A six-crystal carousel turns on this axle inside a vacuum chamber. The axle also carries the carousel's heat into a water-cooled disc, and the crystal signal's return current to the crosspiece above. Heights are from the disc's rear face.

- Disc: 7 mm thick, 8 H7 through hole. Nothing may stand out of its far face.
- Carousel: steel, 8 mm bore with a 0.6 mm chamfer, lapped underside at 1 mm. Its crystal openings begin 15.5 mm from the axis.
- Crosspiece above: an 8 mm socket, its floor at 22.5 mm, drawn down by a vented M4 screw that enters the axle by 8.4 mm.
- Thrust 20 N, radial load 10 N, heat 0.5 W.
- Slow turning, no lubricant, 130 °C bake.
- 300 axles a year.

Bearing, heat path and electrical contact meet in this one piece. Phosphor bronze conducts better than stainless steel, and a silver coat lets it run dry against the carousel and keeps the contact clean.

The carousel lies on a 22 x 1 mm flange, well inside the crystal openings. Its contact ring, from 9.2 to 22 mm, is 314 mm², so 20 N makes only 0.06 MPa; area is there for heat, not strength. The journal is 7.95 mm, 0.05 mm under the bore, and 21.5 mm long, so that its end meets the socket's floor. Journal and thrust face are turned in one chucking to be square.

The foot is 8.03 mm, fine-turned to h6 for a press fit, and 6.8 mm long, so it ends 0.2 mm inside the disc. The M4 hole is 10 mm deep, beyond the screw's 8.4. Both ends are chamfered to lead in.

CAD program (OpenSCAD, mm):

```openscad
// Axle. z = 0 is the thrust face, 1 mm above the disc's rear face.
// WHEEL_Z, BRIDGE_Z and BOSS_Z count from the disc's far face.

$fn = 96;

EDGE = 0.3;  // edge break
PLAY = 0.05;  // running fits, off the shaft
BASE_T = 7;
PRESS_GRIP = 0.03;
AXLE_D = 8;
AXLE_FOOT_L = 6.8;
AXLE_SEAT_H = 2;
THRUST_D = 22;  // the axle's flange takes the carousel's thrust, heat and return current
THRUST_T = 1;
AXLE_SCREW = 4;
AXLE_TAP_L = 10;
WHEEL_Z = BASE_T + THRUST_T;
BRIDGE_Z = 28.5;
BOSS_H = 1;
BOSS_Z = BRIDGE_Z - BOSS_H;
AXLE_L = BOSS_Z + AXLE_SEAT_H - WHEEL_Z;
eps = 0.01;

module axle() {
    foot_r = (AXLE_D + PRESS_GRIP) / 2;
    shaft_r = (AXLE_D - PLAY) / 2;
    foot_z = -AXLE_FOOT_L - THRUST_T;

    difference() {
        rotate_extrude()
            polygon([
                [0, foot_z],
                [foot_r - EDGE, foot_z],
                [foot_r, foot_z + EDGE],
                [foot_r, -THRUST_T],
                [THRUST_D / 2, -THRUST_T],
                [THRUST_D / 2, 0],
                [shaft_r, 0],
                [shaft_r, AXLE_L - EDGE],
                [shaft_r - EDGE, AXLE_L],
                [0, AXLE_L]
            ]);
        translate([0, 0, AXLE_L - AXLE_TAP_L])
            cylinder(d = AXLE_SCREW, h = AXLE_TAP_L + eps);
    }
}

axle();
```
